The brake lever of a walker works in a two-part housing under the handle tube. This is the half that closes it.

Positions are (along the grip, up) from the tube's axis at the grip's front end, and depths from the joint plane:
- Tube: 22 mm.
- Three M4 screws join the halves at (-6, -34), (-5, -55) and (-16, -71). The first is also the lever's pivot; the lever is 15 thick with an 8.25 bore.
- Rocker: 11 thick, on a 4 x 22 pin at (-33, -49). Parked, the pin loads each half with about 470 N.
- Cable ferrule: 7 mm, leaving forward at height -61. Its head, 8.4 mm across and 1.5 thick, has its inner end at -43.
- Rocker spring: 7.8 mm, at height -62.5, ending at -10.
- Sensor lead: 3 mm, leaving forward at -15.5.
- The other half lays a tongue, 11 wide, on the tube up to height 13.5. One 4.2 mm screw from above, at -17, must fix both halves to the tube.

Outdoors; 6,000 a year.

So many seats in one piece call for a moulding, and glass-filled nylon carries the pin: 470 N on 4 x 5.2 mm is about 23 N/mm².

The half is a shell 13 mm deep with walls of about 2.5 mm and 3 degrees of draft. It opens towards the hand, where the lever swings. Bosses rise from its floor for the three screws. Each steps down from 12 to 8 mm just clear of the lever's flank, so that the first one is both pivot and side guide. The bosses stop 0.15 mm short of the joint plane, and close as the screws are tightened.

A half bore fits the tube, and a smaller one holds the ferrule. The lead passes loosely through a third, 4.2 mm across, which does not take a pull on it. A wall seats the rocker's spring.

Friction on a round tube would let the housing creep. A tongue therefore crosses the joint above the other half's tongue, from 13.5 to 16 mm. The clamp screw goes through both into the tube, so the housing can neither turn nor slide.

The model, in build123d:

```python
"""Lever cover."""

import math
from build123d import *

draft = 1
handle_d = 22
case_line = [(-31, 0), (-31, -19, 20), (-50, -56, 26), (-39, -90, 22), (2, -91, 22), (13, -42, 24), (0, -24, 8), (0, 0)]
case_room = [(-28.5, -2, 1), (-28.5, -19.6, 22), (-47.3, -56.2, 23.5), (-37.2, -87.5, 19.5), (0, -88.4, 19.5), (10.3, -42.5, 21.5), (-2.5, -24.8, 10), (-2.5, -2, 1)]
case_half, case_wall, case_boss_d, case_seam, case_boss_high = 13, 2.5, 8, 0.25, 2
case_screws = [(-6, -34), (-5, -55), (-16, -71)]
clamp_x, clamp_top, clamp_wide = -17, 16, 11
clamp_lap = 4.5
clamp_split = 13.5
clamp_hole = 4.3
lever_half = 7.5
rocker_pivot = (-33, -49)
rocker_eye = (-34, -61)
rocker_head = 11
rocker_pin = 22
boss_gap = 0.3
lead_exit_y = -15.5
sheath_boss_end = [(-50, 0), (-49.5, 7), (-52, 7), (-52, -7), (-49.5, -7)]  # leans from the seam
rocker_spring_y = -62.5
rocker_spring_d = 7.8
rocker_spring_fitted = 18


def sin(angle):
    return math.sin(math.radians(angle))


def cos(angle):
    return math.cos(math.radians(angle))


def tan(angle):
    return math.tan(math.radians(angle))


def polar(r, angle, about=(0, 0)):
    return about[0] + r * cos(angle), about[1] + r * sin(angle)


def corner(before, point, after):
    """Start, middle and end of a corner (x, y, radius) of a polyline."""
    p, r = Vector(*point[:2]), point[2] if len(point) > 2 else 0
    if not r:
        return p, p, p
    a, b = (Vector(*before[:2]) - p).normalized(), (Vector(*after[:2]) - p).normalized()
    half = a.get_angle(b) / 2
    return p + a * (r / tan(half)), p + (a + b).normalized() * (r / sin(half) - r), p + b * (r / tan(half))


def outline(*points):
    """A face through corners (x, y) or (x, y, radius)."""
    if sum(a[0] * b[1] - b[0] * a[1] for a, b in zip(points, points[1:] + points[:1])) < 0:
        points = points[::-1]
    corners = [corner(points[i - 1], p, points[(i + 1) % len(points)]) for i, p in enumerate(points)]
    edges = []
    for (start, middle, end), following in zip(corners, corners[1:] + corners[:1]):
        if (end - start).length > 1e-6:
            edges.append(Edge.make_three_point_arc(start, middle, end))
        if (following[0] - end).length > 1e-6:
            edges.append(Edge.make_line(end, following[0]))
    return Face(Wire(edges))


def oblong(long, wide, r=0, x=0, y=0):
    return outline(*[(x + i * long / 2, y + j * wide / 2, r) for i, j in ((-1, -1), (1, -1), (1, 1), (-1, 1))])


def disc(d, x=0, y=0):
    return Pos(x, y) * Face(Wire.make_circle(d / 2))


def hexagon(flats):
    return outline(*[polar(flats / 2 / cos(30), 60 * k) for k in range(6)])


def pad(face, z0, z1, taper=0, mode=Mode.ADD, on=Plane.XY):
    """Extrudes a face from z0 to z1, narrowing on the way by the taper."""
    face = face if face.normal_at().Z * (z1 - z0) > 0 else -face
    return extrude(on.offset(z0) * face, amount=abs(z1 - z0), taper=taper, mode=mode)


def pocket(face, z0, z1, taper=0, on=Plane.XY):
    return pad(face, z0, z1, taper, Mode.SUBTRACT, on)


def spin(*profile, mode=Mode.ADD, on=Plane.XY):
    """Revolves corners (r, z) or (r, z, radius) about Z."""
    return revolve(on * (Plane.XZ * outline(*profile)), Axis(on.origin, on.z_dir), mode=mode)


def peg(point, d0, d1, z0, z1, mode=Mode.ADD, on=Plane.XY):
    """A round boss or hole, d0 across at z0 and d1 at z1."""
    return spin((0, z0), (d0 / 2, z0), (d1 / 2, z1), (0, z1), mode=mode, on=Plane(on.location * Pos(*point)))


def hole(point, d, z0, z1, on=Plane.XY):
    return peg(point, d, d, z0, z1, Mode.SUBTRACT, on)


along_y = Plane((0, 0, 0), x_dir=(1, 0, 0), z_dir=(0, 1, 0))
rocker_spring_x = rocker_eye[0] + 6


def case_body(cover):
    """The outside of one half of the lever housing, with the middle of its seam at Z = 0."""
    with BuildPart() as part:
        pad(outline(*case_line), 0, case_half, 3)
        fillet([e for e in part.edges().group_by(Axis.Z)[-1] if e.center().Y < -1], 2.5)
        with BuildPart(mode=Mode.PRIVATE) as barrel:
            peg((0, 0), handle_d + 7, handle_d + 7, -32, 1, on=Plane.YZ)
            pad(oblong(31, 60, x=-15.5), 0, 20, 3, Mode.INTERSECT)
        add(barrel.part)
        for point in case_screws:
            peg(point, case_boss_d + 4.4, case_boss_d + 4, case_half - 1, case_half + case_boss_high)
        if cover:
            pad(oblong(clamp_wide, 4, 0.5, clamp_x, clamp_top - 2), 0, 7, draft / 2)
        else:
            pocket(oblong(clamp_wide + 0.6, 4, x=clamp_x, y=clamp_split + 2), 0, 7, -draft / 2)
    return part.part


def lever_moulding(cover):
    with BuildPart() as part:
        add(case_body(cover))
        pocket(outline(*case_room), 0, case_half - case_wall, 3)
        pocket(outline((-14, -20), (20, -14), (20, -95), (-17, -95)), 0, lever_half + 0.6, 2)
        peg(rocker_pivot, 9.4, 9, case_half - 1, rocker_head / 2 + 0.3)
        peg(rocker_pivot, 4.16, 4.04, 0, rocker_pin / 2 + 0.3, Mode.SUBTRACT)
        seat_x = rocker_spring_x + rocker_spring_fitted
        pad(oblong(4.4, 13, 1, seat_x, rocker_spring_y + 1.5), case_half - 1, case_seam, 0.6)
        hole((rocker_spring_y, 0), rocker_spring_d + 0.4, seat_x - 3, seat_x, Plane.YZ)
        hole((0, 0), handle_d, -40, 5, Plane.YZ)
        peg((rocker_eye[1], 0), 11.6, 11.6, -50, -43, on=Plane.YZ)
        pocket(outline(*sheath_boss_end), -rocker_eye[1] - 7, -rocker_eye[1] + 7, on=Plane.XZ)
        with BuildPart(mode=Mode.PRIVATE) as ferrule_wall:
            pad(oblong(8, 12, x=-45.4, y=rocker_eye[1]), case_half - 2, 0, draft)
            add(case_body(cover), mode=Mode.INTERSECT)
        add(ferrule_wall.part)
        hole((rocker_eye[1], 0), 7.1, -51, -43, Plane.YZ)
        hole((rocker_eye[1], 0), 8.6, -44.6, -43, Plane.YZ)
        peg((rocker_eye[1], 0), 2.4, 4, -43, -41, Mode.SUBTRACT, Plane.YZ)
        hole((lead_exit_y, 0), 4.2, -40, -25, Plane.YZ)
        pocket(oblong(20, 6, x=-9, y=-12), 0, 1.8)
        pocket(oblong(200, 200), case_seam, -10)
        # A tongue of each half crosses the seam over the tube, the cover's on the case's
        low, high = (clamp_split, clamp_top) if cover else (handle_d / 2, clamp_split)
        if cover:
            pocket(oblong(clamp_wide + 0.6, 4, x=clamp_x, y=clamp_split - 2), 0, clamp_lap + 0.3, draft / 2)
        pad(oblong(clamp_wide, high - low, 0.5, clamp_x, (low + high) / 2), case_seam, -clamp_lap, draft / 2)
        # The bosses close as their screws are tightened, and the halves with them
        for point in case_screws:
            peg(point, case_boss_d + 4, case_boss_d + 3.8, case_half - 1, lever_half + 0.4)
            peg(point, case_boss_d, case_boss_d - 0.1, lever_half + 0.4, boss_gap / 2)
            peg(point, 4.3, 4.6, 0, case_half, Mode.SUBTRACT)
            pocket(Pos(*point) * (disc(8.6) if cover else hexagon(7.3)), case_half + case_boss_high, case_half, draft)
    return part.part


cover = True

with BuildPart() as part:
    add(lever_moulding(cover))
    hole((clamp_x, 0), clamp_hole, handle_d / 2 - 1, clamp_top + 1, along_y)

result = part.part
```
